Outer side of a track unit on a window robot: it closes the belt's housing and carries the wheels' outer ends. Datum: x=0 at the stops on the housing, outward positive; y, z from the unit's middle at the glass; mm.
- Housing edge at x=−1, under foam 1.5 thick: arcs R20.9 about (±30,20), wall 1.6, above z=18.5. A foot, z=18.5 to 20.5, carries this edge out to |y|=65.5.
- 2.2 screws at (±22,45), (0,28).
- Drive shaft at (30,20) runs in an 8×4 sintered bush and ends at x=3.8.
- Idler pin Ø4 at (−30.3,20) ends at x=3.9.
- Each wheel end loads this part with up to 60 N.
- Wheels reach x=−0.15.
- Deck foam at z=18.5 surrounds an opening out to x=6.5, |y|<52; a rib stands at x=12.6.
- Four 1.2 wires pass along y at z=35.
- 5 kPa suction inside, water everywhere.
- 120,000 a year.

Two wheel ends and an airtight joint sit on the same face, so stiffness matters more than looks. I mould the cover in PA6-GF30 as a 2 mm plate.

Bosses outside hold the 4 mm bush and the idler pin in blind bores, so neither hole leaks and the pin can't wander out. The bush presses on six small ribs in its bore. They crush and take up the moulding's scatter, where a plain bore would need a close tolerance.

The plate's edge laps 1.6 mm beyond the housing's wall to give the foam a wider face. The housing's stops leave the foam 1 mm, so the screws can't crush it flat. Suction adds only about 10 N.

A flange at z = 18.5 runs out to x = 11, which laps the deck foam by 4.5 mm and clears the rib. Two pairs of fingers on the outside hold the wires. Their centres lie 1.3 mm either side of z = 35, so the gap is 1 mm at the plate, and the draft opens it to 1.1 at the outermost wire. That squeezes each 1.2 mm wire by 0.1 to 0.2 mm and grips the four in single file, 4.8 mm deep between fingers 6 mm long. A gap of 3.8 mm would take them in a bunch, but it is open outward and 2.6 mm wider than a wire, so they could slip out.

CAD program (build123d, mm):

```python
"""Track cover. The housing's stops, x = 0 in the brief, lie at x = 89.8 here; y and z are the same."""

import math
from build123d import *

WALL, THIN, DRAFT, RIB_DRAFT = 2, 1.6, 1, 0.6
SMALL_HOLE = 2.5
SMALL_BOSS = 4.8
SEAT_Z = 18.5
FLANGE_TOP = 20.5
AXLE_Z = 20
AXLE_Y = 30
TAKE_UP = 0.3
IDLER_PIN = 4
COVER_X = 89.8
BUSH = (5, 8, 4)
HOOD_R, CHEEK_R, FLANGE_Y, FLANGE_X = 20.9, 17, 65.5, (48.6, 100.8)  # the hood is too near for the belt to ride over a tooth
GASKET_LAP = 1.6
COVER_LUGS = [(-22, 45), (22, 45), (0, 28)]
COVER_CLIPS, COVER_CLIP_Z = (-14, 14), 35
CUT = Mode.SUBTRACT


def rounds(d, *spots):
    with BuildSketch() as s, Locations(*(spots or [(0, 0)])):
        Circle(d / 2)
    return s.sketch


def pads(w, h, *spots, r=0):
    with BuildSketch() as s, Locations(*(spots or [(0, 0)])):
        RectangleRounded(w, h, r) if r else Rectangle(w, h)
    return s.sketch


def field(x0, x1, y0, y1, r=0):
    return pads(abs(x1 - x0), abs(y1 - y0), ((x0 + x1) / 2, (y0 + y1) / 2), r=r)


def slots(length, width, *spots, angle=0):
    with BuildSketch() as s, Locations(*(spots or [(0, 0)])):
        SlotOverall(length, width, rotation=angle)
    return s.sketch


def polar(r, angle, centre=(0, 0)):
    return centre[0] + r * math.cos(math.radians(angle)), centre[1] + r * math.sin(math.radians(angle))


def prism(sketch, z0, z1, lean=0, plane=Plane.XY):
    """The sketch extruded from z0 to z1, its walls leaning in by the draft on the way."""
    base = plane.offset(z0)
    way = base.z_dir * math.copysign(1, z1 - z0)
    solids = [Solid.extrude(face, way * abs(z1 - z0)) for face in (base * sketch).faces()]
    if lean:
        solids = [s.draft([f for f in s.faces() if abs(f.normal_at().dot(way)) < 0.5], Plane(base.origin, z_dir=way), lean) for s in solids]
    return solids


def boss(sketch, z0, z1, lean=0, plane=Plane.XY):
    add(prism(sketch, z0, z1, lean, plane))


def pocket(sketch, z0, z1, lean=0, plane=Plane.XY):
    add(prism(sketch, z0, z1, lean, plane), mode=CUT)


AXLE = (AXLE_Y, AXLE_Z)
IDLER = (-AXLE_Y - TAKE_UP, AXLE_Z)
SIDE = Plane.YZ


def flange(y0=-FLANGE_Y, y1=FLANGE_Y):
    return field(y0, y1, SEAT_Z, FLANGE_TOP)


def hood(grow=0, low=SEAT_Z):
    return slots(2 * (AXLE_Y + HOOD_R + grow), 2 * (HOOD_R + grow), (0, AXLE_Z)) & field(-100, 100, low, 100)


def cover_lugs():
    return slots(7, 5.2, *[(y, z - 0.9) for y, z in COVER_LUGS[:2]], angle=90)


def cheek():
    return slots(2 * (AXLE_Y + CHEEK_R), 2 * CHEEK_R, (0, AXLE_Z)) + hood(THIN) + flange() + cover_lugs()


def gasket_face():
    """The cover's joint face: it laps over the hood, the flange and the two upper lugs."""
    return hood(THIN + GASKET_LAP) + field(-FLANGE_Y, FLANGE_Y, SEAT_Z, FLANGE_TOP + GASKET_LAP) + rounds(SMALL_BOSS + 2 * GASKET_LAP + 0.4, *COVER_LUGS[:2])


def bush_seat():
    """A bore with six ribs that the bush crushes."""
    return rounds(BUSH[1] + 0.04, AXLE) - rounds(1.2, *[polar(BUSH[1] / 2 + 0.55, a, AXLE) for a in range(0, 360, 60)])


outer, end = COVER_X + WALL, COVER_X + BUSH[2]
with BuildPart() as p:
    boss(cheek() + gasket_face(), COVER_X, outer, plane=SIDE)
    boss(flange(), outer, FLANGE_X[1], RIB_DRAFT, SIDE)
    boss(rounds(BUSH[1] + 3.2, AXLE) + rounds(IDLER_PIN + 3.4, IDLER), outer, end + THIN, DRAFT, SIDE)
    boss(pads(4, THIN, *[(y, COVER_CLIP_Z + side * 1.3) for y in COVER_CLIPS for side in (-1, 1)]), outer, outer + 6, RIB_DRAFT, SIDE)  # fingers 1 mm apart, which grip the four wires in single file
    pocket(bush_seat() + rounds(IDLER_PIN + 0.04, IDLER), COVER_X, end, plane=SIDE)
    pocket(rounds(BUSH[1] + 0.6, AXLE) + rounds(IDLER_PIN + 0.8, IDLER), COVER_X, COVER_X + 0.4, 45, SIDE)
    pocket(rounds(SMALL_HOLE, *COVER_LUGS), COVER_X, outer, plane=SIDE)

result = p.part
```
